- Links an air valve's body to its solenoid and routes the pilot air; 200,000 a year.
- Datum: the body's 18 x 27 mm end face on the valve axis; depth outward, y across, z up.
- Supply air enters at y -5.6, z 9. Two M2.5 screws pass at y 6.4, z 8.6 and diagonally opposite.
- Piston: 15 mm seal, 4.5 mm long, 3 mm stroke, stopping on the body. Its body side must breathe.
- Plunger: 8.5 mm rim. Its rubber pad shuts off pilot air at depth 13.8 with 1.0 N. When it lifts, air goes to the piston, and later returns the same way.
- Guide tube: 12 mm hexagon flange, 0.8 thick, outer face at depth 18.5. It must seal and resist 0.6 N·m.
- Hand pin: 4.15 mm, from above at depth 12.5; spring ledge at z 5.05; 1.5 mm stop pin lengthwise at y 2, z 11.7.
- 8 bar, proof 12; 0 to 50 °C.

Bores from both ends, a hole from above and a fine valve seat would take many set-ups in metal. I mould the housing in PA6-GF30.

One core pin forms both seat and orifice, so they stay concentric. The seat's tip stands at depth 13.9 and presses 0.1 mm into the pad. The orifice widens from 0.7 to 0.77 mm with its draft. Even if air creeps under the whole 1.2 mm tip, 1.13 mm² x 0.8 MPa = 0.9 N, and the plunger stays shut.

Supply air runs through two drilled 1.5 mm cross ducts to the orifice. Pressed 2.5 mm balls under staked plastic close their mouths. A separate 1.5 mm hole joins the plunger's room to the piston.

The piston bore leaves side walls of about 1.4 mm; at 12 bar they see 1.2 x 15 / 2.8 = 6.4 MPa. Five corings thin the heavy regions. A hexagonal recess keys the tube, and a notch in the face against the body lets the piston breathe.

The model, in build123d:

```python
"""Pilot housing. One core pin forms the pilot seat and its orifice. A collar at each duct's mouth is heat staked over the ball."""

from math import cos, radians, tan
from build123d import *

BODY_W = 18
BODY_H = 27
EDGE_R = 0.4
TOP = BODY_H / 2
PLATE_SCREWS = [(6.4 * s, 8.6 * s) for s in (1, -1)]
DUCT_Y = -5.6
DUCT_Z = 9
STROKE = 3
PISTON_BORE = 15
PISTON_L = 4.5
PISTON_DEPTH, PISTON_RELIEF = PISTON_L + STROKE, 11  # a relief in the bore's floor clears the piston's gate
HOUSING_L, DRAFT, SCREW_HOLE, BREATHER_W, BREATHER_DEPTH = 18.5, 0.5, 2.7, 4, 0.6
DUCT_AT, BALL_MOUTH = 9.75, 1.7
DUCT_D, BALL_D, BALL_SEAT, BALL_SEAT_L, BALL_SINK, BALL_COLLAR = 1.5, 2.5, 2.4, 2.3, 1.35, (3.4, 0.3)
PILOT_D, PILOT_FLOOR, SEAT_ROOT, SEAT_TIP, ORIFICE, TRANSFER_Z = 9, 11.25, 3, 1.2, 0.7, -3.2
PLUNGER_AT, PAD_SQUEEZE, FLANGE_SEAT, TUBE_RING_ROOM, DUCT_RING_ROOM, DUCT_RING_SEAT = 13.5, 0.1, 12, 1.2, 0.8, 4.3
CORINGS = [(1.6, -10.5, 10.8, 3, -8.5), (0.5, 10.5, 5.6, 3, -7), (2, -9.8, 10, 3.8, 8), (-5.4, 8.8, 3.6, 5.8, 6),
           (6.3, -5.7, 2.2, 2, 8.5)]  # y, z, width, height, depth along x from either face
OVERRIDE_AT = 12.5
OVERRIDE_BORE = 4.2
OVERRIDE_MOUTH = 4.9
CAM_HOLE = 3.3
CAM_FOOT = 3.2
PUSH = 1
LEDGE_D = 4.1
LEDGE_Z = 5.05
REAMED_L = 7
KEEPER_D, KEEPER_L, KEEPER_Y, KEEPER_Z = 1.5, 10, 2, 11.7
FLANGE_AF = 12
FLANGE_T = 0.8
LIP_T = 0.3
SEAT_AT = PLUNGER_AT + LIP_T + PAD_SQUEEZE
DOWN = (Align.CENTER, Align.CENTER, Align.MAX)
CUT = Mode.SUBTRACT
TO_CAP, TO_COIL, TO_FRONT = Rot(0, 90, 0), Rot(0, -90, 0), Rot(90, 0, 0)  # where a piece's z points
BALLS = [Pos(-DUCT_AT, DUCT_Y, TOP), Pos(-DUCT_AT, -BODY_W / 2, 0) * TO_FRONT]


def turned(section):
    """A round shape from its half section, given as (diameter, z)."""
    with BuildPart() as p:
        with BuildSketch(Plane.XZ):
            with BuildLine():
                Polyline([(d / 2, z) for d, z in dict.fromkeys(section)], close=True)
            make_face()
        revolve(axis=Axis.Z)
    return p.part


def drilled(d, depth):
    """A blind hole below z = 0, with the drill's point."""
    return turned([(0, d / 4), (d, d / 4), (d, -depth), (0, -depth - 0.3 * d)])


def cored(d, length):
    """A moulded hole that widens from z = 0 upward."""
    return turned([(0, 0), (d, 0), (d + 2 * length * tan(radians(DRAFT)), length), (0, length)])


def drafted(plane, width, height, radius, depth, angle):
    """A rounded block that narrows away from its plane."""
    with BuildPart() as p:
        with BuildSketch():
            RectangleRounded(width, height, radius)
        extrude(amount=depth)
        draft(p.faces() - p.faces().filter_by(Plane.XY), Plane.XY, angle if depth > 0 else -angle)
    return plane * p.part


def housing_ducts():
    """Mouth, diameter and depth of the drilled ducts: down from the top, and in to the axis."""
    return [(BALLS[0], DUCT_D, TOP + 1), (BALLS[1], DUCT_D, BODY_W / 2 + 0.6)]


def housing_seats():
    """The reamed holes: the override's bore and the two balls' seats."""
    return [(Pos(-OVERRIDE_AT, 0, TOP), OVERRIDE_BORE, REAMED_L), *[(mouth, BALL_SEAT, BALL_SEAT_L) for mouth in BALLS]]


def override_bore():
    floor = CAM_FOOT - PUSH - 0.3
    return turned([(0, floor), (CAM_HOLE, floor), (CAM_HOLE, LEDGE_Z), (LEDGE_D, LEDGE_Z), (LEDGE_D, TOP), (0, TOP)])


def tube_flange(across):
    with BuildPart() as p:
        with BuildSketch():
            RegularPolygon(across / 2, 6, major_radius=False)
        extrude(amount=-FLANGE_T)
    return p.part


ducts = True
staked = True

step = HOUSING_L - FLANGE_T - TUBE_RING_ROOM
cylinder = turned([(0, 0), (PISTON_BORE + 0.4, 0), (PISTON_BORE, 0.5), (PISTON_BORE, PISTON_DEPTH),
                   (PISTON_RELIEF, PISTON_DEPTH), (PISTON_RELIEF, PISTON_DEPTH + 0.5), (0, PISTON_DEPTH + 0.5)])
pilot = turned([(0, SEAT_AT), (SEAT_TIP, SEAT_AT), (SEAT_ROOT, PILOT_FLOOR), (PILOT_D, PILOT_FLOOR), (PILOT_D + 0.2, step),
                (FLANGE_SEAT, step), (FLANGE_SEAT, HOUSING_L), (0, HOUSING_L)])
staked_seat = turned([(0, 0), (BALL_MOUTH, 0), *[(d, BALL_D * cos(radians(45)) - d / 2 - BALL_SINK) for d in (BALL_MOUTH, BALL_SEAT)],
                      (BALL_SEAT, -BALL_SEAT_L), (0, -BALL_SEAT_L - 0.3 * BALL_SEAT)])
with BuildPart() as p:
    add(drafted(Plane.YZ, BODY_W, BODY_H, EDGE_R + 0.1, -HOUSING_L, DRAFT))
    add([TO_COIL * cylinder, TO_COIL * pilot, Pos(-DUCT_AT, 0, 0) * TO_COIL * cored(ORIFICE, HOUSING_L)], mode=CUT)
    fillet(p.edges().filter_by_position(Axis.X, -SEAT_AT - 0.01, 0.01 - SEAT_AT), 0.1)
    add(Pos(-HOUSING_L, 0, 0) * TO_COIL * tube_flange(FLANGE_AF + 0.15), mode=CUT)
    with Locations(Pos(-HOUSING_L, KEEPER_Y, KEEPER_Z) * TO_COIL):
        Hole(KEEPER_D / 2, KEEPER_L + 0.3)
    add(Pos(-OVERRIDE_AT, 0, 0) * override_bore(), mode=CUT)
    for y, z, width, height, depth in CORINGS:
        add(Pos(-HOUSING_L if depth > 0 else 0, y, z) * drafted(Plane.YZ, width, height, 0.8, depth, 1), mode=CUT)
    add([Pos(0, y, z) * TO_COIL * cored(SCREW_HOLE, HOUSING_L) for y, z in PLATE_SCREWS], mode=CUT)
    add(Pos(-DUCT_AT - 0.3, DUCT_Y, DUCT_Z) * TO_CAP * cored(DUCT_D + 0.1, HOUSING_L), mode=CUT)
    with Locations(Pos(0, 0, TRANSFER_Z) * TO_CAP):  # from the plunger's room to the piston
        Hole(DUCT_D / 2, PILOT_FLOOR)
    with Locations(Pos(0, DUCT_Y, DUCT_Z) * TO_CAP):
        Hole(DUCT_RING_SEAT / 2, DUCT_RING_ROOM)
    Box(2 * BREATHER_DEPTH, BREATHER_W, TOP, align=DOWN, mode=CUT)
    if not staked:
        with Locations(BALLS):
            Cylinder(BALL_COLLAR[0] / 2, 2 * (BALL_COLLAR[1] - DUCT_AT * tan(radians(DRAFT))))
    if ducts:
        for mouth, d, depth in housing_ducts() + housing_seats()[:1]:
            add(mouth * drilled(d, depth), mode=CUT)
        with Locations((-OVERRIDE_AT, 0, TOP)):
            Cone(0, OVERRIDE_MOUTH / 2, OVERRIDE_MOUTH / 2, align=DOWN, mode=CUT)
        with Locations(BALLS):
            add(staked_seat if staked else drilled(BALL_SEAT, BALL_SEAT_L), mode=CUT)

result = p.part
```
